A saucer-shaped game robot meets walls and pool balls with its rim. This part goes all round that rim and takes the knocks. Heights are from the saucer's middle plane, radii from its axis.

- Two hard shells close on it. Their rims end 0.9 mm above and below the plane, between radii 75.9 and 77.7. Outside, the rims reach radius 77.8 at 5 mm from the plane.
- Behind the rims there is free room inward to radius 73.7.
- The shells are screwed together only after this part is in place.
- A 0.6 kg robot hits a wall at 1.2 m/s, which is 0.43 J.
- Balls are 57 mm across, with their centres 0.5 mm above the plane.
- The robot may be 190 mm across at most.
- A child must not be able to pull the part off.
- 20,000 a year.

The part must give under a blow yet stay on when pulled, so it is one ring of TPE, injection moulded and held by its shape alone.

A web 2 mm thick lies in the 1.8 mm gap between the rims, so the shells squeeze it by 0.2 mm. Behind them it widens to a bead 4.6 mm high, which cannot pass the gap while the shells are closed. The bead ends at radius 74.3, inside the free room.

Outside, the body is 10 mm high and crowned to radius 81.8, which puts 4.1 mm of soft material in front of the rim at ball height. A hundred rounded ribs stand 0.7 mm further out and touch first, on small areas that yield easily. Over them the ring measures 165 mm.

The section is the same above and below the middle plane. The mould parts there and opens straight, and the ring fits either way up.

The model, in CadQuery:

```python
"""Bumper."""

import cadquery as cq

RIM_R, RIM_H = 77.8, 5
SHELL_WALL = 2
BUMPER_R, BUMPER_SHOULDER_R, BUMPER_EDGE = 81.8, 79.8, 1
BUMPER_WEB = 2
BUMPER_BEAD_W = 1.5
BUMPER_BEAD_H = 4.6
BUMPER_RIBS, BUMPER_RIB_TOP, BUMPER_RIB_ARC, BUMPER_RIB_R = 100, 82.5, 3, 1.6

web, seat, tread = BUMPER_WEB / 2, RIM_R - 0.1, BUMPER_RIB_TOP - BUMPER_RIB_ARC - BUMPER_RIB_R
neck, bead = seat - SHELL_WALL + 0.1, BUMPER_BEAD_H / 2
half = [(BUMPER_SHOULDER_R, RIM_H), (RIM_R, RIM_H), (seat, web), (neck, web), (neck - 0.1, bead - 0.4), (neck - 0.4, bead), (neck - BUMPER_BEAD_W + 0.1, bead)]
rib = (
    cq.Workplane("YZ", origin=(tread, 0, 0))
    .moveTo(-BUMPER_RIB_R, BUMPER_RIB_ARC)
    .threePointArc((0, BUMPER_RIB_ARC + BUMPER_RIB_R), (BUMPER_RIB_R, BUMPER_RIB_ARC))
    .close()
    .revolve(180, (0, 0), (1, 0))
)
ribs = cq.Workplane("XY").polarArray(0, 0, 360, BUMPER_RIBS).eachpoint(rib.val())
bumper = (
    cq.Workplane("XZ")
    .moveTo(BUMPER_SHOULDER_R, -RIM_H)
    .threePointArc((BUMPER_R, 0), (BUMPER_SHOULDER_R, RIM_H))
    .polyline([*half[1:], (neck - BUMPER_BEAD_W, 0), *[(r, -z) for r, z in half[::-1]]], includeCurrent=True)
    .close()
    .revolve(360, (0, 0), (0, 1))
    .edges(cq.selectors.RadiusNthSelector(-1))
    .fillet(BUMPER_EDGE)
    .rotate((0, 0, 0), (0, 0, 1), 180 / BUMPER_RIBS)
    .union(ribs)
)

result = bumper
```
